- Pads a flat, upright metal wall behind a seated rider. Electrical equipment is mounted on the wall's far side.
- Zero point: where the wall meets the top of the seat pan, at mid-width.
- The wall's padded face is flat and free of screw heads. It rises 432 mm above the pan.
- Side walls stand 309 mm to the left and right.
- A seat cushion lies on the pan, its top at 25 mm.
- Load: the rider leaning back, up to 300 N.
- Seat depth is short, so every millimetre taken from it counts.
- Must come off without tools.
- Five a year, for indoor use.

Seat depth is scarce, so the pad should be as thin as comfort allows. The load permits it: on a back about 350 mm wide it comes to 300 / (0.35 × 0.371) = 2.3 kPa, and firm seat foam takes 4 kPa before it is squeezed by 40%. I use 25 mm foam of at least that firmness, cut from sheet; the wall behind gives it its shape.

The pad is 602 mm wide, which leaves 8 mm to each side wall, so it comes off without rubbing. It starts 26 mm above the pan, 1 mm over the seat cushion, so either piece can be removed without the other. It ends at 397 mm, 35 mm below the wall's top edge, where hands would otherwise drag on the foam.

Corners of 30 mm radius resist tearing. The back is plain and flat, so the whole face can bear on the wall and no holes have to line up with anything. Self-adhesive hook-and-loop tape holds it to the wall, and it pulls off by hand.

CAD program (FreeCAD, mm):

```python
"""Backrest. The brief's zero point lies at x = 93, y = 0, z = 588; z is up, and the rider faces -x."""

import FreeCAD as App
import Part
from FreeCAD import Vector

TRUNK_WALL = 12
TRUNK_X = (105, 325)
TRUNK_TOP_Z = 1020
CHEST_X = TRUNK_X[0] - TRUNK_WALL
SEAT_Z = 576
PAN = 12
SEAT_Y = 309
CUSHION = 25

half_width = SEAT_Y - 8
bottom_z = SEAT_Z + PAN + CUSHION + 1
top_z = TRUNK_TOP_Z - 35

cushion = Part.makeBox(
    CUSHION, 2 * half_width, top_z - bottom_z,
    Vector(CHEST_X - CUSHION, -half_width, bottom_z),
)
corners = [e for e in cushion.Edges if e.BoundBox.XLength > CUSHION / 2]
cushion = cushion.makeFillet(30, corners)

result = cushion
Part.show(result)
```
